We need the body of a small indoor teaching robot, 3,000 a year. Datum: x from the centre line, y rearward, z up from the body's underside. The wheel axle is at y = 0.5, z = 15.5.

Two gearmotors, 70 long, 22.5 high and 18.8 thick, mount inside with their outer faces at x = ±46 and shafts pointing out, each in a 7.2 mm collar. Behind the axle each has a 4 mm peg at 11, two M3 screws at 20.5 (17.5 apart) and a hook at 34.5. Wheel bosses start at x = ±48.5.

The top, at z = 34, takes M2.5 screws at (±27.5, -12), (±27.5, 76) and (±12, -26). The last pair holds a camera post loaded with 20 N, 48 up. Motor plugs, 6 x 5, pass through at (±10, 62). Two SMA antenna sockets, with 6.35 mm threads, may be fitted later at (±39, 81).

A floor plate closes the underside: M3 screws at (±33, -32) and (±33, 79). Screw heads of 4.2 stand on it at (±8.5, -34.5) and (±8.5, 81.5).

One folded sheet can be deck, motor mounts and frame together. I use 1.5 mm 5052-H32, punched, folded and anodised. With the motor faces at ±46, the walls end at ±47.5, 1 mm clear of the wheel bosses.

The end walls fold under into 15.5 mm flanges. These take the floor plate's screws and leave a 100 mm opening, through which the 70 mm gearmotors go in. The side walls stop 0.4 mm short, so the plate seats on the flanges alone.

A 1.5 mm sheet holds only three turns of an M2.5 thread. The punch therefore draws ten collars inward, which gives 2.6 mm of thread in the deck and 2.8 mm in the flanges, with no loose nuts.

The corners stay open, with 2 mm relief holes where the folds meet. Holes of 5 mm in the flanges clear the screw heads on the plate, and one 30 x 12 mm opening passes both motor plugs.

The model, in build123d:

```python
"""Box."""

from build123d import *

T = 1.5  # sheet, of the box and of its floor plate
BEND_R = 1.5
OUT_R = BEND_R + T
CLEAR_M3 = 3.4
DECK_COLLAR, FLANGE_COLLAR = (2.5, 1.1), (3, 1.3)  # drawn into the box and tapped: thread and height
BOX_W, BOX_L, BOX_H = 95, 131, 34
BOX_FRONT = -42
BOX_REAR = BOX_FRONT + BOX_L
BOX_MID = BOX_FRONT + BOX_L / 2
CLEARANCE = 15.5  # floor to bottom plate
BOX_Z = CLEARANCE + T
END_W = 86  # end walls
SIDE_L = 124  # side walls
RELIEF_D, RELIEF_AT = 2, (43.2, 61.5)  # at the deck's corners, from its middle
RELIEFS = [(side * RELIEF_AT[0], BOX_MID + end * RELIEF_AT[1]) for side in (-1, 1) for end in (-1, 1)]
SIDE_SHORT = 0.4  # the plate seats on the flanges, clear of the side walls
FLANGE = 15.5  # folded under each end wall
PLATE_SCREW_X, PLATE_SCREW_IN = 33, 10
PLATE_SCREWS = [(x, y) for y in (BOX_FRONT + PLATE_SCREW_IN, BOX_REAR - PLATE_SCREW_IN) for x in (-PLATE_SCREW_X, PLATE_SCREW_X)]
ANTENNAS, ANTENNA_D = [(-39, 81), (39, 81)], 6.5  # for SMA bulkheads, left empty
OPENING_Y, OPENING = 62, (30, 12, 3)  # in the deck, for the motor plugs
MOTOR_SCREW_Y, MOTOR_SCREW_PITCH = 20.5, 17.5
PEG_Y, HOOK_Y = 11, 34.5
SHAFT_HOLE, PEG_HOLE, HOOK_HOLE = 8, 4.5, 6  # in the side walls
WHEEL_D = 65
AXLE_Y, AXLE_Z = 0.5, WHEEL_D / 2
CASTOR_PITCH = 17
CASTOR_IN = 7.5
CASTOR_Y = (BOX_FRONT + CASTOR_IN, BOX_REAR - CASTOR_IN)
CASTOR_SCREWS = [(x, y) for y in CASTOR_Y for x in (-CASTOR_PITCH / 2, CASTOR_PITCH / 2)]
CASTOR_HEAD_ROOM = 5
FOOT_SCREWS = [(-12, -26), (12, -26)]
POWER_HOLES = [(x, y) for y in (-12, 76) for x in (-27.5, 27.5)]
UP = (Align.CENTER, Align.CENTER, Align.MIN)
DOWN = (Align.CENTER, Align.CENTER, Align.MAX)
CUT = Mode.SUBTRACT


def side_wall_holes():
    """(behind the axle, above it, diameter): shaft, peg, strap hook and the two screws of a gearmotor."""
    screws = [(MOTOR_SCREW_Y, side * MOTOR_SCREW_PITCH / 2, CLEAR_M3) for side in (-1, 1)]
    return [(0, 0, SHAFT_HOLE), (PEG_Y, 0, PEG_HOLE), (HOOK_Y, 0, HOOK_HOLE), *screws]


with BuildPart() as box:
    with BuildSketch(Plane.XZ.offset(-BOX_MID)):  # deck and side walls
        RectangleRounded(BOX_W, 2 * BOX_H, OUT_R)
        RectangleRounded(BOX_W - 2 * T, 2 * (BOX_H - T), BEND_R, mode=CUT)
        with Locations((0, SIDE_SHORT)):
            Rectangle(BOX_W, BOX_H, align=(Align.CENTER, Align.MIN), mode=Mode.INTERSECT)
    extrude(amount=SIDE_L / 2, both=True)
    with BuildSketch(Plane.YZ):  # end walls and their flanges
        with Locations((BOX_MID, BOX_H / 2)):
            RectangleRounded(BOX_L, BOX_H, OUT_R)
            RectangleRounded(BOX_L - 2 * T, BOX_H - 2 * T, BEND_R, mode=CUT)
        with Locations((BOX_MID, 0)):
            Rectangle(BOX_L - 2 * FLANGE, BOX_H, mode=CUT)
    extrude(amount=END_W / 2, both=True)
    with BuildSketch(Plane.XY.offset(BOX_H)):
        with Locations(*ANTENNAS):
            Circle(ANTENNA_D / 2)
        with Locations(*RELIEFS):
            Circle(RELIEF_D / 2)
        with Locations((0, OPENING_Y)):
            RectangleRounded(*OPENING)
    extrude(amount=-T, mode=CUT)
    with BuildSketch():
        with Locations(*CASTOR_SCREWS):
            Circle(CASTOR_HEAD_ROOM / 2)
    extrude(amount=T, mode=CUT)
    for (d, high), places, z, inward in ((DECK_COLLAR, POWER_HOLES + FOOT_SCREWS, BOX_H, DOWN), (FLANGE_COLLAR, PLATE_SCREWS, 0, UP)):
        with Locations(*[(x, y, z) for x, y in places]):
            Cylinder((d + T) / 2, T + high, align=inward)
            Cylinder(d / 2, T + high, align=inward, mode=CUT)
    with BuildSketch(Plane.YZ):
        for y, z, d in side_wall_holes():
            with Locations((AXLE_Y + y, AXLE_Z - BOX_Z + z)):
                Circle(d / 2)
    extrude(amount=BOX_W, both=True, mode=CUT)

result = box.part
```
